The steering column of a ride-on cleaning machine stands on a small plate that hangs between two upright side plates. This brief is for the side plates, a pair of the same shape.

Datum: middle of the column's foot; y rearward, z up.

- Foot plate: 96 mm wide, 90 mm long, 8 mm thick, top through the datum, its rear end 20° down. The column's 60 mm sensor unit hangs through it.
- Console: upright 5 mm sheet, front face at y 11, with an opening 106 mm wide from z −100 up to a top flange that ends the opening at y 82.
- A sensor stay, 96 mm wide and 10 mm thick, lies ahead, rising rearward at 35.6°, its upper face from about (−50, 58) to (−8, 88). A cover lies 1 mm above it.
- The dash rests at z 92.
- Load: a driver pulls himself up by the hand wheel, 500 N, 290 mm above the foot.
- 600 a year.

The driver's pull tips the column about the console with some 140 Nm. Two plates on edge take it easily: joined over most of 190 mm of height, each sees only a few MPa. What counts is that the hand wheel doesn't feel loose, so the plates pass through the console's opening and are welded to it on both sides, not just butted against its face.

They are flat, laser-cut from the console's own gauge of 5 mm S235, so both come from one sheet. Each is 134 mm long and 192 mm high, ending just below the dash.

The upper front edge follows the cover's slope, 1.5 mm below it, and carries the end of the sensor stay. The lower edges taper toward the console, where the weld needs the material. As the part is flat and has no holes, one shape serves left and right.

The model, in build123d:

```python
"""Column cheek. Here y runs rearward from the machine's bumper and z up from the floor: the column's foot, the brief's datum, is at y 283.8, z 1035.5. The sheet lies from x 0 to 5."""

import math
from functools import cache
from build123d import *

LEFT = (1, 0, 0)


def outline(plane, points, r=0):
    """A closed sketch through points (u, v), or (u, v, corner radius); r rounds the other corners."""
    corners = []
    for before, here, after in zip(points[-1:] + points[:-1], points, points[1:] + points[:1]):
        p, radius = Vector(here[:2]), here[2] if len(here) > 2 else r
        a, b = (Vector(before[:2]) - p).normalized(), (Vector(after[:2]) - p).normalized()
        half = math.radians(a.get_angle(b)) / 2
        run = radius / math.tan(half)
        corners.append([p + a * run, p + (a + b).normalized() * (radius / math.sin(half) - radius), p + b * run] if radius else [p])
    edges = []
    for corner, following in zip(corners, corners[1:] + corners[:1]):
        if len(corner) == 3:
            edges.append(Edge.make_three_point_arc(*corner))
        if (following[0] - corner[-1]).length > 1e-6:
            edges.append(Edge.make_line(corner[-1], following[0]))
    return plane * Face(Wire(edges))


def prism(plane, start, end, points, r=0, mode=Mode.ADD):
    """Extrudes a sketch from start to end along its plane's normal."""
    return extrude(outline(plane.offset(start), points, r), end - start, dir=plane.z_dir, mode=mode)


def across(x0, x1, points, r=0, mode=Mode.ADD):
    """Extrudes a side view (y, z)."""
    return prism(Plane.YZ, x0, x1, points, r, mode)


FLOOR_T = 5
FORMED = 4
COVER_LINE = [(70, 380), (4, 440), (4, 935), (272, 1127)]
DASH_Z = 1128
COVER_FACES = [Plane((0, *a), LEFT, (0, a[1] - b[1], b[0] - a[0])) for a, b in zip(COVER_LINE, COVER_LINE[1:])]  # chin, front, slope
CHIN, FRONT, SLOPE = COVER_FACES
CONSOLE_Y = 295


@cache
def make_column_cheek():
    under_cover = lambda run: tuple(SLOPE.from_local_coords((0, run, -FORMED - 1.5)))[1:]
    with BuildPart() as p:
        across(0, FLOOR_T, [(280, 935), (CONSOLE_Y + 10, 935), (366, 1060, 10), (366, DASH_Z - 1), (286, DASH_Z - 1), under_cover(330), under_cover(279), (232, 1020, 10)])
    return p.part


result = make_column_cheek()
```
